A light beam runs down beside the left grip of a door gripper, and a hand on the grip breaks it. This bracket holds the prism reflector at the bottom, 12 a year. Coordinates start at the grip's axis, x toward the hinges and y toward the door. The beam comes down at x -26, y -24. The reflector is 52 × 36 × 5 mm, turned 45 degrees so that its long side runs from the grip's left rear to its right front, and has two M3 screw holes, 42 mm apart along it and 26 mm across. The bracket goes under an 8 mm support plate with four M4 threads at x -15 and 17, y 21 and 44. That plate's left edge is at x -21 and its front edge at y -15, with a 14 mm radius between them. Expect knocks and damp.

Centred on the beam, the reflector would run into the support plate, whose underside is lower than the reflector's top. I therefore move its centre out to x -21, y -44. That leaves about 8 mm to the plate, and the beam still lands inside the prism, over 7 mm from its nearest edge.

The bracket is one flat piece, laser-cut from 3 mm 304: a foot under the support plate and a field that borders the reflector by 2.5 to 3 mm on three sides. It needs no bend, so the reflector stays square to the beam. Three millimetres also gives the M3 screws a full diameter of thread, tapped straight into the plate.

It is screwed on with four M4 screws in 4.5 mm holes. It sticks out beside the grip, where it can be knocked, and a bent one can be changed without touching the handle. All outer corners are rounded.

CAD program (FreeCAD, mm):

```python
"""Reflector bracket."""

from math import cos, radians, sin
import FreeCAD as App
import Part
from FreeCAD import Vector

thin_t = 3
clearance = {3: 3.4, 4: 4.5, 5: 5.5, 6: 6.6, 8: 9, 10: 11}
hood_screws = [(x, y) for y in (21, 44) for x in (-15, 17)]
sensor_angle = 45
reflector_spot = (-21, -44)
reflector_holes = [(-21, -13), (21, 13)]
corner_radius = 3


def turned_by(spot, angle, centre=(0, 0)):
    a = radians(angle)
    return centre[0] + spot[0] * cos(a) - spot[1] * sin(a), centre[1] + spot[0] * sin(a) + spot[1] * cos(a)


def hole(spot, radius):
    """A cutter that goes right through the plate at spot."""
    return Part.makeCylinder(radius, thin_t + 2, Vector(spot[0], spot[1], -1))


reflector_screws = [turned_by(h, -sensor_angle, reflector_spot) for h in reflector_holes]

corners = [(24, 51), (-21, 51), (-21, 25), (-70, -24), (-15, -79), (14, -50), (-27, -9), (-4, 14), (24, 14)]
outline = Part.makePolygon([Vector(x, y, 0) for x, y in corners + corners[:1]])
bracket = Part.Face(outline).extrude(Vector(0, 0, thin_t))
upright_edges = [e for e in bracket.Edges if e.BoundBox.ZLength > thin_t / 2]
bracket = bracket.makeFillet(corner_radius, upright_edges)

holes = [hole(s, clearance[4] / 2) for s in hood_screws]
holes += [hole(s, 3 / 2) for s in reflector_screws]
bracket = bracket.cut(holes)

result = bracket
Part.show(result)
```
